- Middle upright of a coil inserter's drive unit, lifted by crane. 40 a year, dry hall.
- Places are (right,up) from the tool axis in mm, seen from the front.
- Bed at −525: M12 at ±70, ±170; 10 mm dowels at ±120.
- Through it: 50 mm bars (±150,±100); hoses (±170,−435); film 12×0.3 (0,−84).
- Rear: rod guide 132, flange 160×12, M5 on 146, Ø6 dowel (25,69); bearings 62×16 (0,120), 47×14 (62,−110); film feeder M6 (−92/−80,−190), its spring (17.5,−168); chute M5 (−18,−110/−145); chain guard M4 (−13,−389), (13,−309).
- Front: shroud M5 on 160; cylinders (±125,0), M6 on 38 square, 630 N each, rods Ø16; die bridge M8 (−45/22,−94), Ø6 dowels (−32/35,−94); camshaft bearing 42×12 (0,−273); knife guide M6 (±32,−167.5); exchangeable gear motor 90×200 (0,−425), M6 on 104, shaft 38, take-up 6, chain 20 behind the plate. Front plate 210 ahead.
- Right edge: sensor rails, M6 at ±100.

Bars, screw bearings, rod guide and die bridge take their position from this plate. It is S235, skimmed, stress-relieved and then finished on the portal mill, so it stays flat.

It measures 420 × 710 × 25 mm. The width leaves 35 mm outside the bars' bores. The thickness leaves a 9 mm shoulder behind the 16 mm bearing, and 6.5 mm on each side of the M12 threads in the foot. Two more M12 threads on top take eye bolts.

On the plain front face the gear motor's 38 mm shaft would end 13 mm behind the plate, short of the chain at 20. Its seat is therefore sunk 12 mm. It can't leave forward, where only 22 mm remain before the front plate. Instead it slides 96 mm to the left and comes out to the rear through a 94 mm window. Its screws sit in slots with 6 mm of travel, which tension the chain.

The model, in CadQuery:

```python
"""Mid plate."""

from math import cos, radians, sin
import cadquery as cq


def polar(r, angle):
    return r * cos(radians(angle)), r * sin(radians(angle))


def ring(d, count, start=0):
    return [polar(d / 2, start + 360 * k / count) for k in range(count)]


def grid(us, vs):
    return [(u, v) for u in us for v in vs]


def both(size):
    return -size, size


def about(centres, points):
    return [(cu + u, cv + v) for cu, cv in centres for u, v in points]


PRESS = 0.03
PIN_PRESS = 0.02
CLEAR = {3: 3.4, 4: 4.5, 5: 5.5, 6: 6.6, 8: 9, 10: 11, 12: 13.5, 16: 17.5}
COUNTERBORE = {4: 8, 5: 9.5, 6: 11, 8: 14, 10: 17.5, 12: 20, 16: 26}
SINK = {d: d + 0.5 for d in COUNTERBORE}
AXIS_Z = 1215
STAND_TOP, PAD_T = 655, 15
BED_Z, BED_T = STAND_TOP + PAD_T, 20
BED_TOP = BED_Z + BED_T
PLATE_W, PLATE_TOP, PLATE_FOOT = 420, 185, BED_TOP - AXIS_Z
MID_T = 25
PLATE_FEET, PLATE_PINS, PLATE_PIN = (-170, -70, 70, 170), both(120), (10, 35)
BAR_D = 50
RAM_BARS, WEDGE_BARS = [(150, 100), (-150, -100)], [(-150, 100), (150, -100)]
BARS = RAM_BARS + WEDGE_BARS
CYLINDER_HOLES = grid(both(19), both(19))
CYLINDER_WAY = 20
BLADE_CYLINDERS = grid(both(125), [0])
RAM_AXIS = dict(at=(0, 120), bearing=(30, 62, 16))
WEDGE_AXIS = dict(at=(62, -110), bearing=(20, 47, 14))
SHROUD_HOLES = ring(160, 4)[:3]
ROD_GUIDE_D, ROD_GUIDE_T, ROD_GUIDE_PILOT, ROD_GUIDE_HOLES = 160, 12, 132, ring(146, 4, 45)
ROD_GUIDE_PIN, UNIT_PIN = [polar(73, 70)], (6, 24)  # dowels of rod guide and die bridge
STRIP_W = 12
BRIDGE_TOP = -84
BRIDGE_T = 20
STRIP_WINDOW = 6
BRIDGE_REAR_SCREWS = grid((-45, 22), [BRIDGE_TOP - BRIDGE_T / 2])
BRIDGE_PINS = grid((-32, 35), [BRIDGE_TOP - BRIDGE_T / 2])
ROLLER_D = 26
ROLLER_W = -215
CAM_R = 45
CAM_W = ROLLER_W - ROLLER_D / 2 - CAM_R
CUTTER_GUIDE_W = -167.5
CUTTER_GUIDE_SCREWS = grid(both(32), [0])
SPRING_SEAT = 10.5
CAM_BEARING = (20, 42, 12)
CAMSHAFT_WAY = 34
CHAIN_PITCH = 9.525
SPROCKET_TEETH = 16
CHAIN_LINKS = 48
CHAIN_SPAN = (CHAIN_LINKS - SPROCKET_TEETH) / 2 * CHAIN_PITCH
CAM_MOTOR_W, CAM_MOTOR_HOLES = CAM_W - CHAIN_SPAN, ring(104, 4, 45)
CAM_MOTOR_SINK, CAM_MOTOR_WAY, CAM_MOTOR_OUT = 12, 94, -96  # for changing, the motor slides aside and leaves through a window
CHAIN_W = CAM_W - CHAIN_SPAN / 2
CHAIN_TAKE_UP = 6  # the motor slides down in slots, and takes up 2.6 % of the chain's length
CAM_SLOT_W = CAM_MOTOR_W - CHAIN_TAKE_UP / 2
CHAIN_GUARD_SCREWS = [(13 * side, CHAIN_W + 40 * side) for side in both(1)]
STRIP_LEVEL = BRIDGE_TOP - 0.25
FEED_W = -190
PINCH_SPRING_UP = 22
PINCH_SPRING_V = 17.5
PINCH_SINKS = (3, 11)
FEED_SCREWS, CHUTE_SCREWS = grid((-92, -80), [FEED_W]), grid([-18], (-110, -145))
HOSE_WAY = 40
HOSE_V = 170
HOSE_Z = 780
ALONG_X, ALONG_Y = "YZ", "ZX"  # places on them are (y, z) and (z, x)
ORIGIN = [(0, 0)]


def bore(d, z0, z1, at=ORIGIN, on="XY"):
    return cq.Workplane(on).workplane(offset=z0).pushPoints(at).circle(d / 2).extrude(z1 - z0)


def rounded(w, h, r, z0, z1, at):
    return cq.Workplane("XY", origin=(*at, z0)).rect(w, h).extrude(z1 - z0).edges("|Z").fillet(r)


def slots(travel, d, z0, z1, at=ORIGIN, angle=0):
    return cq.Workplane("XY").workplane(offset=z0).pushPoints(at).slot2D(travel + d, d, angle).extrude(z1 - z0)


def upright(t):
    """A plate that stands on the bed, screwed and dowelled from below, with two eye bolts' threads on top."""
    return (
        cq.Workplane("XY", origin=(0, PLATE_FOOT, 0))
        .box(PLATE_W, PLATE_TOP - PLATE_FOOT, t, centered=(True, False, False))
        .cut(bore(12, PLATE_FOOT, PLATE_FOOT + 26, grid([t / 2], PLATE_FEET), ALONG_Y))
        .cut(bore(PLATE_PIN[0] - PIN_PRESS, PLATE_FOOT, PLATE_FOOT + 20, grid([t / 2], PLATE_PINS), ALONG_Y))  # reamed together with the bed
        .cut(bore(12, PLATE_TOP - 25, PLATE_TOP, grid([t / 2], both(90)), ALONG_Y))
        .cut(bore(6, PLATE_W / 2 - 16, PLATE_W / 2, grid(both(BARS[0][1]), [t / 2]), ALONG_X))
    )


plate = (
    upright(MID_T)
    .cut(bore(BAR_D, 0, MID_T, BARS))
    .cut(bore(ROD_GUIDE_PILOT, 0, MID_T))
    .cut(bore(ROD_GUIDE_D + 0.5, 0, ROD_GUIDE_T))
    .cut(bore(5, 0, MID_T, ROD_GUIDE_HOLES + CHUTE_SCREWS))
    .cut(bore(5, MID_T - 11, MID_T, SHROUD_HOLES))
    .cut(bore(4, 0, 15, CHAIN_GUARD_SCREWS))
    .cut(bore(SPRING_SEAT, 0, PINCH_SINKS[1], [(PINCH_SPRING_V, FEED_W + PINCH_SPRING_UP)]))
)

for axis in (RAM_AXIS, WEDGE_AXIS):
    _, seat, width = axis["bearing"]  # the free end's roller bearing
    plate = plate.cut(bore(seat - PRESS, 0, width, [axis["at"]])).cut(bore(seat - 6, 0, MID_T, [axis["at"]]))

# blade cylinders, dowels
cylinder_screws = about(BLADE_CYLINDERS, CYLINDER_HOLES)
plate = (
    plate.cut(bore(CYLINDER_WAY, 0, MID_T, BLADE_CYLINDERS))
    .cut(bore(UNIT_PIN[0] - PIN_PRESS, 0, MID_T, ROD_GUIDE_PIN + BRIDGE_PINS))
    .cut(bore(CLEAR[6], 0, MID_T, cylinder_screws))
    .cut(bore(COUNTERBORE[6], 0, SINK[6], cylinder_screws))
)

# cam motor's slots, die bridge's screws, strip window
cam_motor_screws = about([(0, CAM_SLOT_W)], CAM_MOTOR_HOLES)
plate = (
    plate.cut(slots(CHAIN_TAKE_UP, CLEAR[6], 0, MID_T, cam_motor_screws, 90))
    .cut(slots(CHAIN_TAKE_UP, COUNTERBORE[6], 0, SINK[6], cam_motor_screws, 90))
    .cut(bore(CLEAR[8], 0, MID_T, BRIDGE_REAR_SCREWS))
    .cut(bore(COUNTERBORE[8], 0, SINK[8], BRIDGE_REAR_SCREWS))
    .cut(slots(STRIP_W + 1, STRIP_WINDOW, 0, MID_T, [(0, STRIP_LEVEL)]))
)

# camshaft, cam motor's window and seat
plate = (
    plate.cut(bore(CAMSHAFT_WAY, 0, MID_T, [(0, CAM_W)]))
    .cut(rounded(CAM_MOTOR_WAY, CAM_MOTOR_WAY, 8, 0, MID_T, (CAM_MOTOR_OUT, CAM_MOTOR_W)))
    .cut(rounded(CAMSHAFT_WAY - CAM_MOTOR_OUT, CAMSHAFT_WAY + CHAIN_TAKE_UP, CAMSHAFT_WAY / 2,
                 0, MID_T, (CAM_MOTOR_OUT / 2, CAM_SLOT_W)))
    .cut(rounded(CAM_MOTOR_WAY - CAM_MOTOR_OUT / 2, CAM_MOTOR_WAY + CHAIN_TAKE_UP, 8,
                 MID_T - CAM_MOTOR_SINK, MID_T, (CAM_MOTOR_OUT / 4, CAM_SLOT_W)))
    .cut(bore(CAM_BEARING[1], MID_T - CAM_BEARING[2], MID_T, [(0, CAM_W)]))
)

# feed, cutter guide, hoses
plate = (
    plate.cut(bore(6, 0, MID_T, FEED_SCREWS + about([(0, CUTTER_GUIDE_W)], CUTTER_GUIDE_SCREWS)))
    .cut(bore(HOSE_WAY, 0, MID_T, grid(both(HOSE_V), [HOSE_Z - AXIS_Z])))
)

result = plate
```
